All positions run from the shaft's motor end.

- Job: take a servomotor's torque into the first gear stage of a robot joint, and carry the joint's brake and position sensor so that they stay when the motor is removed.
- Motor: hollow shaft, bore 12 with a 4 mm keyway, covering 0 to 20 mm.
- Mating wheel: module 1, 110 teeth, 63.5 mm away, toothed from 34 to 46 mm.
- Ball bearing 12 × 28 × 8 at 71 to 79 mm. It must hold the shaft both ways.
- Two 12 × 22 × 7 oil seals at 84 to 91 and 97.5 to 104.5 mm.
- Brake hub: bore 11, 4 mm keyway, 105 to 123 mm.
- Resolver rotor: bore 11, 150 to 168 mm.
- Speed 3,000 rpm; the largest torque is the brake's 8 N m.
- The toothed part runs in oil.
- Yearly need: 3,000.

Everything sits on one axis, so one shaft 168 mm long carries it all, with the teeth cut into it. A 17-tooth pinion of module 1 gives 6.5 to 1 at the 63.5 mm centres.

The teeth run from 32 to 47 mm and overlap the wheel at both ends. The shaft beside them is 14 mm, just under the 14.5 mm root, so the hob runs out freely. The step from 14 to 12 mm at 71 mm is the bearing's shoulder, and a circlip groove behind the bearing holds it the other way. The shoulder's edge is broken by 0.1 mm at most, so beyond the ring's own 0.3 mm corner 0.6 mm of it bears. A 0.5 mm bevel, as on the shaft's ends, would end its flat at 13 mm and leave only 0.2 mm.

The motor end is 0.03 mm under 12, so the motor slides off its key. The 11 mm end lets brake and resolver pass. Its keyseat leaves 8.5 mm, and 8 N m on a round of that size gives 66 MPa in shear.

The shaft is 16MnCr5, turned, hobbed, case hardened and ground, which also gives the seals hard tracks. Both seals come on over the brake's end, where a square step from 11 to 12 mm, though only 0.5 mm high, could cut their lips and let oil reach the brake. So that step is a taper of 20° to the axis, 1.4 mm long, with a 1 mm radius where it meets the track. With the radius it lies from 102.9 to 104.5 mm, between the outer seal's lip at about 99.5 mm and the brake hub at 105 mm. The flanks are honed last.

The model, in FreeCAD:

```python
"""Motor pinion. The motor's shaft slides over its keyed end. It carries the brake and the resolver, which stay when the motor is changed."""

import math

import FreeCAD as App
import Part
from FreeCAD import Vector

LEAD_IN = 0.5
SHOULDER_EDGE = 0.1  # the lead-in of the bearing's shoulder, which needs its flat
SEAL_TAPER, TAPER_BLEND = 20, 1  # the seals come on over it: angle to the axis, and radius where it meets their track
SEAT = 0.01
SLIP = 0.03
KEYS = {4: (4, 2.5, 1.8), 5: (5, 3, 2.3), 8: (7, 4, 3.3)}  # DIN 6885 by width: height, depth in the shaft, depth in the hub
PRESSURE_ANGLE, BACKLASH = 20, 0.02  # each finished tooth is that much thinner; the hardened flanks are honed back to this where the maker grinds them
PINION = 17
FIRST = (1, 110)
COVER_PAD = 94
JOURNAL_OUT = 71
FIRST_FACE = (28, 46)
MOTOR_NOSE = 20
BRAKE_L = 43
BRAKE_KEY = 115
BRAKE_FLANGE_T = 11
BRAKE_SEAT, PINION_CLIP = COVER_PAD + BRAKE_FLANGE_T, JOURNAL_OUT + 8


def polar(r, angle, z):
    return Vector(r * math.cos(math.radians(angle)), r * math.sin(math.radians(angle)), z)


def keyseat(shaft, width, length, at):
    """The cutter for a round-ended keyseat on +x."""
    half, r = (length - width) / 2, width / 2
    depth = KEYS[width][1]
    x, low, high = shaft / 2 - depth, at - half, at + half
    outline = Part.Wire([
        Part.LineSegment(Vector(x, r, low), Vector(x, r, high)).toShape(),
        Part.Arc(Vector(x, r, high), Vector(x, 0, high + r), Vector(x, -r, high)).toShape(),
        Part.LineSegment(Vector(x, -r, high), Vector(x, -r, low)).toShape(),
        Part.Arc(Vector(x, -r, low), Vector(x, 0, low - r), Vector(x, r, low)).toShape(),
    ])
    return Part.Face(outline).extrude(Vector(depth + 0.5, 0, 0))


def half_tooth(module, count, r):
    """Half the angle that an involute tooth takes up at that radius."""
    involute, pressure = lambda a: math.tan(a) - a, math.radians(PRESSURE_ANGLE)
    base = module * count / 2 * math.cos(pressure)
    return math.degrees((math.pi / 2 - BACKLASH / module) / count + involute(pressure) - involute(math.acos(min(1, base / r))))


def tip_d(module, count):
    return module * (count + 2)


def flank(points):
    curve = Part.BSplineCurve()
    curve.interpolate(points)
    return curve.toShape()


def teeth(module, count, start, end):
    """The cutters for the gaps of a spur gear; a tooth stands on +x."""
    r = module * count / 2
    root, tip = r - 1.25 * module, r + 1.05 * module
    foot = r * math.cos(math.radians(PRESSURE_ANGLE))
    radii = [root] + [foot + (tip - foot) * (k / 5) ** 1.5 for k in range(6)]
    left, right = ([polar(q, 180 / count + side * (180 / count - half_tooth(module, count, q)), start) for q in radii] for side in (1, -1))
    outer = Part.makePolygon([left[-1], polar(tip + module, 180 / count, start), right[-1]])
    inner = Part.makePolygon([right[1], right[0], left[0], left[1]])
    gap = Part.Wire([flank(left[1:])] + outer.Edges + [flank(right[1:])] + inner.Edges)
    cutter = Part.Face(gap).extrude(Vector(0, 0, end - start))
    return [cutter.rotated(Vector(0, 0, 0), Vector(0, 0, 1), 360 / count * k) for k in range(count)]


low, high = FIRST_FACE[0] + 4, FIRST_FACE[1] + 1
taper_end, run = BRAKE_SEAT - 0.5, 1 / math.tan(math.radians(SEAL_TAPER))  # run is the taper's length for each mm of its height
taper_start = taper_end - (12 + SEAT - 11) / 2 * run
top = BRAKE_SEAT + BRAKE_L + 20

nose = (12 - SLIP) / 2
collar = 14 / 2
tip = tip_d(FIRST[0], PINION) / 2
track = (12 + SEAT) / 2
groove = 11.5 / 2
tail = 11 / 2

# (radius, height)
profile = [
    (0, 0),
    (nose - LEAD_IN, 0), (nose, LEAD_IN), (nose, MOTOR_NOSE),
    (collar - LEAD_IN, MOTOR_NOSE), (collar, MOTOR_NOSE + LEAD_IN), (collar, low),
    (tip - LEAD_IN, low), (tip, low + LEAD_IN), (tip, high - LEAD_IN), (tip - LEAD_IN, high),
    (collar, high), (collar, JOURNAL_OUT - SHOULDER_EDGE), (collar - SHOULDER_EDGE, JOURNAL_OUT),
    (track, JOURNAL_OUT), (track, PINION_CLIP),
    (groove, PINION_CLIP), (groove, PINION_CLIP + 1.1),
    (track, PINION_CLIP + 1.1), (track, taper_start),
    (tail, taper_end), (tail, top - LEAD_IN), (tail - LEAD_IN, top),
    (0, top),
    (0, 0),
]
# drawn on -x, so that the seam runs through a gap of the teeth and clear of the keyseats
outline = Part.makePolygon([Vector(-r, 0, z) for r, z in profile])
piece = Part.Face(outline).revolve(Vector(0, 0, 0), Vector(0, 0, 1), 360)

blend = [e for e in piece.Edges if isinstance(e.Curve, Part.Circle) and abs(e.CenterOfMass.z - taper_start) < 0.01]
piece = piece.makeFillet(TAPER_BLEND, blend)

piece = piece.cut([keyseat(11, 4, 12, BRAKE_KEY), keyseat(12, 4, 16, MOTOR_NOSE / 2)])
piece = piece.cut(teeth(FIRST[0], PINION, low, high))

result = piece
Part.show(result)
```
